Datum: the head's seam plane, y = 0, with +y to the back; z from the floor, in mm.
- Rear cover of a robot's head. At the seam the front shell is a rounded shape 330 wide, z = 1,310 to 1,550, wall 2.5. A recess inside its edge leaves 1.1 of the wall and reaches y = -3.4.
- Two metal feet at y = 55 have M3 threads at x = ±71, z = 1,367 and 1,393.
- Round ear covers of 96 mm sit across the seam at z = 1,430, half in either shell.
- The head tilts 15° both ways about a level axis at y = -42, z = 1,380. The body's top lies at z = 1,298.
- A neck shroud, 87 wide, enters from below and reaches y = 63 where it crosses the shell. Fingers must stay out.
- Carries only itself. Indoors.
- 300 a year.

The cover is a deep bowl with long screw wells, small enough to mould, so I take ABS with a 2.5 mm wall. It bulges 122 mm behind the seam and draws straight back.

Its underside rises toward the back with a slope of 0.22. When the face looks up, the nape swings down. With a level underside, a point 40 mm behind the seam would come to about z = 1,297, with no clearance left over the body. The slope keeps it some 5 mm clear.

Four wells run in from the back to the metal feet, with 2.5 mm floors and 3.4 mm holes. The screws sit deep, out of sight, and go in from behind after everything else in the head is fitted.

A lip that reaches 3 mm past the seam, 1.3 mm under the surface, enters the front shell's recess with 0.2 mm of play and lines up the seam. The neck slot is 94 mm wide where its round end begins, opens by 4° a side toward the seam, and ends at y = 67, close round the shroud.

The part in CadQuery (millimetres):

```python
"""Head back."""

import math
import cadquery as cq

MOULDED_WALL, MOULDED_DRAFT = 2.5, 1.5
ROOT_R = 0.6
CLEAR = {3: 3.4, 4: 4.5, 5: 5.5, 6: 6.6, 10: 10.5}
CORE_TAPER = 0.01
TILT_Z = 1380
CHEEK_BACK = 55
FOOT_X = 71
WELL_PITCH = 26
HEAD = (165, 1310, 1550, 2.8)  # half width, low, high and fullness at the seam
HEAD_BACK, HEAD_BACK_FULLNESS, HEAD_SEAM = 122, 2.3, 0.4
NAPE = 0.22  # slope by which the underside rises behind the seam
LIP_L = 3
LIP_DEPTH = 1.3
NECK_SLOT, NECK_SLOT_DRAFT = (94, 134), 4  # its sides open toward the seam
EAR_Z = 1430
EAR_D = 96
EAR_ROOT = 147
EAR_TIP = 171


def corners(width, depth, centre=(0, 0)):
    return [(centre[0] + i * width / 2, centre[1] + j * depth / 2) for i in (1, -1) for j in (1, -1)]


def polar(r, angle, centre=(0, 0)):
    return centre[0] + r * math.cos(math.radians(angle)), centre[1] + r * math.sin(math.radians(angle))


def bosses(d, length, points, y):
    """Drafted bosses that widen toward the back from their seats at (x, z)."""
    cones = [cq.Solid.makeCone(d / 2, d / 2 + CORE_TAPER * length, length, cq.Vector(x, y, z), cq.Vector(0, 1, 0))
             for x, z in points]
    return cq.Workplane(obj=cq.Compound.makeCompound(cones))


def oval(angle, fullness):
    """A point of the unit superellipse; fullness 2 is a circle."""
    c, s = math.cos(angle), math.sin(angle)
    r = (abs(c) ** fullness + abs(s) ** fullness) ** (-1 / fullness)
    return r * c, r * s


def spread(first, last, count):
    return [first + (last - first) * k / (count - 1) for k in range(count)]


def head_ring(y, inset=0, size=1):
    """Points round the head at y, so far inside its surface."""
    half, low, high, fullness = HEAD
    low += NAPE * y
    ring = (oval(k * math.pi / 16 - math.pi / 2, fullness) for k in range(32))
    return [cq.Vector(size * (half - inset) * u, y, (low + high) / 2 + size * ((high - low) / 2 - inset) * v) for u, v in ring]


def loft(rings, ruled=False):
    """A solid through closed smooth curves."""
    wires = [cq.Wire.assembleEdges([cq.Edge.makeSpline(ring, periodic=True, parameters=list(range(len(ring) + 1)))])
             for ring in rings]
    return cq.Workplane(obj=cq.Solid.makeLoft(wires, ruled))


def head_body(depth=0):
    """The solid back of the head, so deep below its surface; a room runs past the seam."""
    lean, rings = math.tan(math.radians(MOULDED_DRAFT + 1)), []
    for size, rise in (oval(a, HEAD_BACK_FULLNESS) for a in spread(0, 1.46, 14)):
        y = rise * (HEAD_BACK - depth)
        rings.append(head_ring(y or (0 if depth else HEAD_SEAM), depth + lean * y * (1 - rise) ** 2, size))
    if depth:
        past = rings[1][0].y
        rings = [[p - cq.Vector(0, past, 0) for p in head_ring(0, depth - lean * past / 2)]] + rings
    return loft(rings)


def head_lap(depth, low, high):
    """A drafted plug across the head's seam from y = low to high, which lies so deep below the surface at the seam."""
    return loft([[p + cq.Vector(0, y, 0) for p in head_ring(0, depth - 0.07 * y)] for y in (low, high)], ruled=True)


BACK_WELLS = corners(2 * FOOT_X, WELL_PITCH, (0, TILT_Z))


def head_notches():
    """The slot for the neck and the seats of the ear pods; each lies half in either shell."""
    x, y = polar(NECK_SLOT[0] / 2, NECK_SLOT_DRAFT, (0, (NECK_SLOT[1] - NECK_SLOT[0]) / 2))
    middle = x + y * math.tan(math.radians(NECK_SLOT_DRAFT))
    notches = (
        cq.Workplane("XY", origin=(0, 0, HEAD[1] - 40))
        .moveTo(x, y)
        .threePointArc((0, NECK_SLOT[1] / 2), (-x, y))
        .lineTo(-middle, 0)
        .lineTo(-x, -y)
        .threePointArc((0, -NECK_SLOT[1] / 2), (x, -y))
        .lineTo(middle, 0)
        .close()
        .extrude(78)
    )
    for i in (1, -1):
        ear = (
            cq.Workplane("YZ", origin=(i * (EAR_ROOT - 12), 0, EAR_Z))
            .circle(EAR_D / 2)
            .extrude(i * (EAR_TIP + 40 - (EAR_ROOT - 12)))
        )
        notches = notches.union(ear)
    return notches


def head_room(hollow, posts):
    """The hollow of a head shell round its bosses."""
    return (
        hollow.cut(posts)
        .edges()
        .filter(lambda e: e.geomType() not in ("LINE", "CIRCLE") and abs(e.Center().x) > FOOT_X / 2)
        .fillet(ROOT_R)
    )


# the back with its lip, rounded where the lip meets the seam
shell = (
    head_body()
    .union(head_lap(LIP_DEPTH, -LIP_L, 1))
    .edges()
    .filter(lambda e: abs(e.Center().y - HEAD_SEAM) < 0.01)
    .sort(lambda e: e.Length())[0]
    .fillet(ROOT_R)
)

room = head_room(head_body(MOULDED_WALL), bosses(13, HEAD_BACK - CHEEK_BACK, BACK_WELLS, CHEEK_BACK))
wells = (
    bosses(8.6, HEAD_BACK - CHEEK_BACK, BACK_WELLS, CHEEK_BACK + MOULDED_WALL)
    .faces("<Y")
    .edges()
    .fillet(ROOT_R)
)
screw_holes = (
    cq.Workplane("XZ", origin=(0, CHEEK_BACK, 0))
    .pushPoints(BACK_WELLS)
    .circle(CLEAR[3] / 2)
    .extrude(-MOULDED_WALL)
)

result = shell.cut(room).cut(wells).cut(screw_holes).cut(head_notches())
```
